- Ring that keeps a 20 mm toothed belt from wandering off its pulley; one at each end.
- Seat on the pulley: a boss 19.05 mm across and 1.5 mm long, with a 0.3 mm chamfer. The ring rests against the end of the teeth, which are 23.1 mm across.
- The belt's back runs at 25.5 mm diameter.
- The pulley, with its rings on, is slid through a 28 mm bore at assembly.
- It must not stand out past the boss, as a bearing follows.
- Only light side rubbing from the belt; up to 400 rpm. Indoors.
- 1,800 a year are needed.

The ring must stand higher than the belt's back at 25.5 mm and still pass a 28 mm bore. At 27 mm it stands 0.75 mm above the belt and clears the bore by 0.5 mm all round.

It is turned from aluminium tube and parted off, with the seat face cut in the same chucking as the bore, so that it sits square to the pulley. The 19 mm bore has 0.05 mm of interference on the boss, enough for a press fit under light side load and with no other fixing.

The ring is 1.2 mm thick, so it ends within the 1.5 mm boss. On the belt's side the rim is bevelled, 0.4 mm deep over the outer 1.8 mm. The bevel starts just outside the teeth and leads the belt's edge in, where a square corner would catch it.

The model, in CadQuery:

```python
"""Pulley flange."""

import cadquery as cq

FLANGE_D = 27
FLANGE_BORE = 19
FLANGE_T = 1.2
FLANGE_BEVEL = (1.8, 0.4)

bore, rim = FLANGE_BORE / 2, FLANGE_D / 2
result = (
    cq.Workplane("XZ")
    .polyline([(bore, 0), (rim - FLANGE_BEVEL[0], 0), (rim, FLANGE_BEVEL[1]), (rim, FLANGE_T), (bore, FLANGE_T)])
    .close()
    .revolve(360, (0, 0), (0, 1))
)
```
